- A reduction gear in a micro servo: it turns freely on the shaft of the output, which moves slowly at its own speed.
- Shaft 1.2 mm, with a 1.8 mm collar whose top face is the datum, z = 0. The output gear's underside, at z = 3.1, closes the space above.
- Input, 6.0 mm to one side: pinion of 9 teeth, module 0.25, 20 degrees, shift +0.5, tip circle 2.95 mm, z = -0.2 to 1.5.
- Output, on the same neighbouring axis: wheel of 23 teeth, module 0.4, 25 degrees, shift -0.35, tip circle 9.84 mm, z = 1.5 to 2.9.
- A wheel passes underneath, its top at z = -0.2.
- The case leaves a radius of 5.2 mm.
- 24 mN m stalled, 1,350 rpm.
- Bores may mould 0.04 mm small.
- Grease, damp air, 0 to 50 °C; 50,000 a year.

With 6.0 mm between axes, the input pinion asks for 39 teeth of module 0.25 and the driven wheel for 7 of module 0.4. The large wheel is 10.1 mm across its tips, which just clears the 5.2 mm radius.

Stalled, the seven-tooth pinion pushes with 24 / 1.4 = 17 N over 1.4 mm of face. That is too much for plain nylon, so the gear is injection moulded in PA6-GF30. The bore is 1.245 mm: it turns freely even when 0.04 mm small, and leaves a 0.4 mm rim under the pinion's roots.

The wheel is 1.2 mm thick, 0.3 mm below the one it drives. The pinion ends at z = 2.95, which leaves 0.15 mm of end play under the output gear.

Only 0.2 mm separates it from the wheel below, so the gate's stub sits in a pit 0.4 mm deep in the underside. The pit lies opposite a tooth of both pinion and wheel, so that the weld line runs up their middles and not across a root.

The model, in FreeCAD:

```python
"""Second gear, drawn at its height in the servo: the collar's top face, z = 0 in the brief, is at z = 16.0 here.
The neighbouring axis lies toward -X."""

import FreeCAD as App
import Part
from FreeCAD import Vector
from math import acos, cos, degrees, hypot, pi, radians, sin, tan

GATE_PIT_D = 1.3
LEAD_IN = 0.15
BREAK = 0.1
FLOOR_TOP = 14.95
PAD_H = 0.15
STAGES = [(0.2, 9, 47), (0.25, 9, 39), (0.4, 7, 23), (0.4, 7, 23)]
FORMS = [(20, 0.5, 1.35, 0.75, 0.25), (20, 0.5, 1.4, 0.7, 0.2), (25, 0.35, 1.25, 0.8, 0.15), (22.5, 0.35, 1.25, 0.7, 0.15)]
BACKLASHES = [0.05, 0.04, 0.02, 0.02]  # more where plain nylon swells, and the output feels it least
FACES, WHEEL_GAPS = [0.7, 1.2, 1.4, 4.0], [0.2, 0.3, 0.2, 0.2]  # each wheel's width and the room over it
END_PLAY = 0.15
RUNNING_PLAY = 0.045
WHEEL_Z = [FLOOR_TOP + PAD_H + sum(FACES[:k]) + sum(WHEEL_GAPS[:k]) for k in range(4)]
WHEEL_TOP = [z + face for z, face in zip(WHEEL_Z, FACES)]
CORING_R = (1.7, 2.9)
GEAR_GATE_R = 1.9
GATE_RELIEF = 0.4
GATE_ANGLES = [90, 360 / STAGES[2][1], 180 + 2 * 360 / STAGES[3][1], 180]  # on the undersides of the four gears
SHAFT_D = 1.2


def polar(r, angle, z=0.0):
    return Vector(r * cos(radians(angle)), r * sin(radians(angle)), z)


def spline(points):
    curve = Part.BSplineCurve()
    curve.interpolate(points)
    return curve.toShape()


def involute_gear(module, teeth, pressure_angle, shift, addendum, dedendum, backlash, first_tooth):
    """Outline of a spur gear with round roots; first_tooth is the angle of one tooth's middle."""
    alpha = radians(pressure_angle)
    pitch_r = module * teeth / 2
    base_r, tip_r, root_r = pitch_r * cos(alpha), pitch_r + addendum * module, pitch_r - dedendum * module
    thickness = module * (pi / 2 + 2 * shift * tan(alpha)) - backlash / 2
    base_half = thickness / (2 * pitch_r) + tan(alpha) - alpha
    # The root's circle touches both flanks; where that would be under the base circle, it undercuts them from there.
    root_round = 0.0
    for _ in range(20):
        roll = acos(min(base_r / (root_r + root_round), 1))
        root_round = base_r * (pi / teeth - base_half + tan(roll) - roll)
    foot_r = hypot(base_r, max(base_r * tan(roll) - root_round, 0))
    radii = [foot_r + (tip_r - foot_r) * f for f in (0, 0.1, 0.35, 0.65, 1)]
    rolls = [acos(min(base_r / r, 1)) for r in radii]
    halves = [degrees(base_half - tan(a) + a) for a in rolls]
    step = 360 / teeth
    rising = [polar(r, -half) for r, half in zip(radii, halves)]
    falling = [polar(r, half) for r, half in zip(radii, halves)]
    tooth = [
        spline(rising),
        Part.Arc(rising[-1], Vector(tip_r, 0, 0), falling[-1]).toShape(),
        spline(falling),
        Part.Arc(falling[0], polar(root_r, step / 2), polar(foot_r, step - halves[0])).toShape(),
    ]
    edges = [edge.rotated(Vector(0, 0, 0), Vector(0, 0, 1), first_tooth + k * step) for k in range(teeth) for edge in tooth]
    return Part.Face(Part.Wire(edges))


def pinion_outline(stage, toward):
    """A stage's pinion, with a tooth toward its wheel."""
    module, teeth, _ = STAGES[stage]
    angle, shift, addendum, mate_addendum, clearance = FORMS[stage]
    return involute_gear(module, teeth, angle, shift, addendum, mate_addendum + clearance, BACKLASHES[stage], toward)


def wheel_outline(stage, toward):
    """A stage's wheel, with a gap toward its pinion."""
    module, _, teeth = STAGES[stage]
    angle, shift, mate_addendum, addendum, clearance = FORMS[stage]
    return involute_gear(module, teeth, angle, -shift, addendum, mate_addendum + clearance, BACKLASHES[stage], toward + 180 / teeth)


def extruded(outline, z, height):
    return outline.translated(Vector(0, 0, z)).extrude(Vector(0, 0, height))


def rims(part, radius, z, x=0.0):
    """The round edges of that radius at that height, about the axis at x."""
    return [e for e in part.Edges if isinstance(e.Curve, Part.Circle)
            and abs(e.Curve.Radius - radius) < 0.01 and (e.Curve.Center - Vector(x, 0, z)).Length < 0.01]


def gate_place(stage):
    """Where a gear is gated. The first wheel is too thin for a pit; the floor is relieved under it instead."""
    r = sum(CORING_R) / 2 if stage == 3 else GEAR_GATE_R
    return polar(r, GATE_ANGLES[stage], WHEEL_Z[stage] + (GATE_RELIEF if stage else 0))


def gate_pit(stage):
    """The pit that keeps the gate's stub off the wheel below."""
    base = gate_place(stage) - Vector(0, 0, GATE_RELIEF)
    return Part.makeCone(GATE_PIT_D / 2 + LEAD_IN, GATE_PIT_D / 2 - BREAK, GATE_RELIEF, base)


stage = 1
wheel_toward = 180
pinion_toward = 180
top = WHEEL_Z[3] - END_PLAY
axle_d = SHAFT_D

bore_r = (axle_d + RUNNING_PLAY) / 2
wheel = extruded(wheel_outline(stage, wheel_toward), WHEEL_Z[stage], FACES[stage])
pinion = extruded(pinion_outline(stage + 1, pinion_toward), WHEEL_TOP[stage], top - WHEEL_TOP[stage])
gear = wheel.fuse(pinion).removeSplitter()
gear = gear.cut(Part.makeCylinder(bore_r, top - WHEEL_Z[stage], Vector(0, 0, WHEEL_Z[stage])))
gear = gear.makeChamfer(BREAK, rims(gear, bore_r, WHEEL_Z[stage]))
gear = gear.cut(gate_pit(stage))

result = gear
Part.show(result)
```
